A robot's arm rides up and down on this part. From its centre, four rail blocks, 44 x 77.5 mm, bolt to its back at y ±44, z ±76 by M5 threads 6 mm deep, 32 x 36 mm apart; a ball-nut bracket takes four M5 (y ±25, z 2 and 22). Two 16 mm cheeks centred at y ±50, 230 mm high, bear on its front; M5 screws enter from their outer sides, 7 mm ahead of that bearing face, at z ±60 and ±100, and 5 mm dowels at z 76 set their height. A chain bracket takes M3 in the +y edge, 6 mm ahead of the blocks, at z -77 and -107, and lines enter the +y cheek by a 9 x 32 mm slot at z -4. A fixed strip, 55 mm wide, stands 23 mm ahead of the blocks. Moments reach 850 N m; 300 a year.

Everything that the arm does passes through this plate to four blocks and the nut's bracket. At 850 N m and 152 mm between block rows, each block sees 850 / 0.152 / 2 = 2.8 kN. I mill it from solid 6061 and anodise it, so that block faces and cheek seats belong to one piece.

The plate is 136 x 230 x 10 mm and just covers the blocks. The cheeks lie over some of the block screws, so those heads are sunk 5.2 mm, 0.2 mm under the surface.

Two ribs, 14 mm high, stand between the cheeks and take their side screws. The rib at -y is the datum. The one at +y is 0.5 mm thinner, and shims fill that play, so the cheeks needn't be forced into place. Both ribs stay clear of the fixed strip.

A notch, 32 mm high and open to the +y edge, lets the lines through.

The model, in build123d:

```python
"""Carriage."""

from build123d import *

FRONT = (-1, 0, 0)
FAR = (0, 1, 0)
UNDER = (Align.CENTER, Align.CENTER, Align.MAX)
PITCH = {2.5: 0.45, 3: 0.5, 4: 0.7, 5: 0.8, 6: 1}  # ISO 261, coarse
CORE = {2.5: 2.05, 3: 2.5, 4: 3.3, 5: 4.2, 6: 5}
CLEAR = {2.5: 2.9, 3: 3.4, 4: 4.5, 5: 5.5, 6: 6.6}  # ISO 273, medium
SINK_D = {2.5: 5, 3: 6.5, 4: 8, 5: 9.5, 6: 11}
PIN_PRESS = 0.02


def spots(points, way):
    """Places on a face that looks toward way."""
    return [Location(Plane(origin=point, z_dir=way)) for point in points]


def both(*values):
    return [side * value for value in values for side in (1, -1)]


CARRIAGE_Z = 671
SEAT_X = -18
RAIL_Y = 44
BLOCK_H = 30
BLOCK_HOLES = (36, 32)
BLOCK_Z = 76
BLOCK_X = SEAT_X - BLOCK_H
NUT_Z = -20
CARRIAGE_H = 230
CHEEK_Y = 50
CHEEK_T = 16
CARRIAGE_W, CARRIAGE_T, RIB_W, RIB_H = 136, 10, 8, 14
CHEEK_SCREW_Z = both(60, 100)
RIB_LEAD_IN = 1
FORK_PLAY = 0.5
HANGER_Z = 76
WAY_W, WAY_H, WAY_Z = 9, 32, -4  # the lines' slot in the +y cheek: width, height and middle; the notch follows it
BLOCK_SINK = 5.2
CHAIN_X = -37.5
CHAIN_T = 19
CHAIN_MOVING_Z = -150
TONGUE_T = 6
CHAIN_BLOCK_W = 9.525
CHAIN_BLOCK_HOLES = (43, 73)
DOWEL_D = 5
BLOCK_BOLTS = spots([(-CARRIAGE_T, y + v, z + u) for y in both(RAIL_Y) for z in both(BLOCK_Z) for u in both(BLOCK_HOLES[0] / 2) for v in both(BLOCK_HOLES[1] / 2)], FRONT)
BRACKET_BOLTS = spots([(-CARRIAGE_T, y, NUT_Z + z) for y in both(25) for z in (22, 42)], FRONT)
HANGER_PINS = spots([(-CARRIAGE_T, y, HANGER_Z) for y in both(CHEEK_Y)], FRONT)
CHAIN_BLOCK_BOLTS = spots([(-4, CHAIN_BLOCK_W, z) for z in CHAIN_BLOCK_HOLES], FAR)
CHEEK_SCREW_X = -RIB_H / 2
CARRIAGE = Pos(BLOCK_X, 0, CARRIAGE_Z)
CHAIN_BLOCK = Pos(CHAIN_X - (CHAIN_T + TONGUE_T) / 2, CARRIAGE_W / 2, CARRIAGE_Z + CHAIN_MOVING_Z)


def moved(frame, places, out=0):
    """The places in another frame, and out along their own axes."""
    return [frame * place * Pos(0, 0, out) for place in places]


def drilled(places, d, depth):
    with Locations(*places):
        Cylinder(d / 2, depth, align=UNDER, mode=Mode.SUBTRACT)


def tapped(places, size, depth, blind=True):
    drilled(places, size, depth)
    if blind:
        drilled(places, CORE[size], depth + 2 * PITCH[size])


def counterbored(places, size, depth, sink):
    drilled(places, CLEAR[size], depth)
    drilled(places, SINK_D[size], sink)


def slab(xs, ys, zs, mode=Mode.ADD):
    with Locations((min(xs), min(ys), min(zs))):
        Box(max(xs) - min(xs), max(ys) - min(ys), max(zs) - min(zs), align=Align.MIN, mode=mode)


def patch(xs, ys, r=0, mode=Mode.ADD):
    """A rectangle between two x and two y, with corners of radius r."""
    with Locations((sum(xs) / 2, sum(ys) / 2)):
        w, h = abs(xs[1] - xs[0]), abs(ys[1] - ys[0])
        RectangleRounded(w, h, r, mode=mode) if r else Rectangle(w, h, mode=mode)


RIB_INNER = CHEEK_Y - CHEEK_T / 2 - RIB_W
RIB_FACES = {1: RIB_INNER + RIB_W - FORK_PLAY, -1: -RIB_INNER - RIB_W}

with BuildPart() as carriage:
    slab((-CARRIAGE_T, 0), both(CARRIAGE_W / 2), both(CARRIAGE_H / 2))
    for side, face in RIB_FACES.items():
        slab((-CARRIAGE_T - RIB_H, -CARRIAGE_T), (face, side * RIB_INNER), both(CARRIAGE_H / 2))
    chamfer([edge for edge in carriage.edges().filter_by(Axis.Z).group_by(Axis.X)[0] if abs(edge.center().Y) > RIB_INNER + 1], RIB_LEAD_IN)
    with BuildSketch(Plane.YZ):  # notch for the cables
        patch((CHEEK_Y - WAY_W / 2, CARRIAGE_W), (WAY_Z - WAY_H / 2, WAY_Z + WAY_H / 2), 5)
    extrude(amount=-CARRIAGE_T, mode=Mode.SUBTRACT)
    counterbored(BLOCK_BOLTS, 5, CARRIAGE_T, BLOCK_SINK)
    drilled(BRACKET_BOLTS, CLEAR[5], CARRIAGE_T)
    drilled(HANGER_PINS, DOWEL_D - PIN_PRESS, CARRIAGE_T)
    tapped(moved(CARRIAGE.inverse() * CHAIN_BLOCK, CHAIN_BLOCK_BOLTS, -CHAIN_BLOCK_W), 3, 7.5)
    for side, face in RIB_FACES.items():
        tapped(spots([(CHEEK_SCREW_X - CARRIAGE_T, face, z) for z in CHEEK_SCREW_Z], (0, side, 0)), 5, RIB_W, blind=False)

result = carriage.part
```
